- Carries a robot's torso on its pelvis, whose top face leans 45 degrees.
- Datum: underside of the torso's floor plate, on the middle, below the shoulders.
- Floor plate: four M5 screws from above, 24 mm to either side, 34 ahead and 14 behind.
- Pelvis: its face rises to the rear. The pattern's centre is 38.3 ahead and 46.7 below. Four M6 screws come from below, 24 to either side and 16 up and down the slope; two 4 mm dowels stand 24 to either side of the centre.
- Hip lids leave 78 between them. The front cover's inside is 84 ahead.
- Motion sensor: on an upright face in front, two M3 holes 36 apart, 21 below the datum; it is 12 deep.
- Load: 95 N m sideways when the robot lands on one leg; 300 N m fore and aft when both hips' pitch drives pull at their peak of 150 each.
- 300 a year.

The job is to turn a 45-degree face into a level one, so the piece is a wedge, milled from a block. A bent bracket would spring under 95 N m just where the motion sensor sits.

Screws on both faces stand 48 mm apart across the robot, so a landing puts 95 / (2 x 0.048) = 1 kN on each loaded one. Fore and aft the hips pull harder: the pelvis's screws stand 32 mm apart that way and take 300 / (2 x 0.032) = 4.7 kN each, the floor's 300 / (2 x 0.048) = 3.1 kN. M5 and M6 threads in 6061 take that easily, as 8 mm of either holds over 15 kN, and 7075 would gain nothing.

The block is 66 mm wide, 6 mm clear of each hip lid. Between the two rows of screws the metal does little, so a pocket 32 mm wide goes in from the top and breaks out through the slope. That leaves side walls of 17 mm with the screws near their middle. A cross hole lightens the deep front end. The front wall is about 4.5 mm thick and gives the sensor an upright face; its two threads run through that wall into the cross hole.

CAD program (CadQuery, mm):

```python
"""Waist block. A wedge from the leaning pelvis up to the floor plate. The brief's datum lies at z = 733, and ahead is -y."""

import math
import cadquery as cq

HIP_Y = 48
HIP_Z = 600
HIP_LEAN = 45  # of the pelvis's top face
LEFT, RIGHT = 1, -1
PITCH = {2: 0.4, 2.5: 0.45, 3: 0.5, 4: 0.7, 5: 0.8, 6: 1.0, 8: 1.25}
CORE = {2: 1.6, 2.5: 2.05, 3: 2.5, 4: 3.3, 5: 4.2, 6: 5.0, 8: 6.8}
DOWEL = 0.02  # a dowel's reamer: under size where it is pressed, over size where it slips
CUP_TOP = 122
BRIDGE = 30  # half depth
BRIDGE_SCREWS = [(x, y) for x in (-24, 24) for y in (-16, 16)]
BRIDGE_DOWELS = [(-24, 0), (24, 0)]
DOWEL_SLIP = 4 + DOWEL
DOWEL_DEPTH = 5.5
FLOOR_Z = 733
WAIST_HALF, WAIST_POCKET = 33, (32, 75, 9, 0, -21.5, 47)  # its width, length, corners, middle and depth
WAIST_SCREWS = [(x, y) for x in (-24, 24) for y in (-34, 14)]
IMU_Z, IMU_HOLES = 712, 36


def tapped(body, plane, points, m, depth):
    """A blind thread, its core drilled three pitches deeper."""
    return (
        body.copyWorkplane(cq.Workplane(plane))
        .pushPoints(points)
        .hole(m, depth)
        .pushPoints(points)
        .hole(CORE[m], depth + 3 * PITCH[m])
    )


IMU_POINTS = [(side * IMU_HOLES / 2, IMU_Z) for side in (LEFT, RIGHT)]


def on_pelvis(y, z):
    """(y, z) in the robot of a point of the pelvis."""
    c, s = math.cos(math.radians(HIP_LEAN)), math.sin(math.radians(HIP_LEAN))
    return HIP_Y + y * c - z * s, HIP_Z + y * s + z * c


WAIST_FRONT = on_pelvis(-BRIDGE, CUP_TOP)[0] - 4

low, high = on_pelvis(-BRIDGE, CUP_TOP), on_pelvis(BRIDGE + 8, CUP_TOP)

floor = cq.Plane(origin=(0, 0, FLOOR_Z), xDir=(1, 0, 0), normal=(0, 0, 1))
front = cq.Plane(origin=(0, WAIST_FRONT, 0), xDir=(1, 0, 0), normal=(0, -1, 0))
# the leaning face on the pelvis, its normal out of the block
seat = cq.Plane(
    origin=(0, *on_pelvis(0, CUP_TOP)),
    xDir=(1, 0, 0),
    normal=(0, math.sin(math.radians(HIP_LEAN)), -math.cos(math.radians(HIP_LEAN))),
)

piece = (
    cq.Workplane("YZ")
    .polyline([low, high, (24, high[1] + 6), (24, FLOOR_Z), (WAIST_FRONT, FLOOR_Z), (WAIST_FRONT, low[1] + 4)])
    .close()
    .extrude(WAIST_HALF, both=True)
    .edges(cq.selectors.NearestToPointSelector((0, *high)))
    .fillet(8)
)

width, length, corner, x, y, depth = WAIST_POCKET
pocket = cq.Workplane(floor).center(x, y).rect(width, length).extrude(-depth).edges("|Z").fillet(corner)
window = (
    cq.Workplane("YZ")
    .polyline([(-52, 700), (-42, 710), (-52, 716)])
    .close()
    .offset2D(7)
    .extrude(WAIST_HALF, both=True)
)
piece = piece.cut(pocket).cut(window)

piece = tapped(piece, seat, BRIDGE_SCREWS, 6, 10)
piece = piece.copyWorkplane(cq.Workplane(seat)).pushPoints(BRIDGE_DOWELS).hole(DOWEL_SLIP, DOWEL_DEPTH)
piece = tapped(piece, floor, WAIST_SCREWS, 5, 11)
piece = tapped(piece, front, IMU_POINTS, 3, 6)

result = piece
```
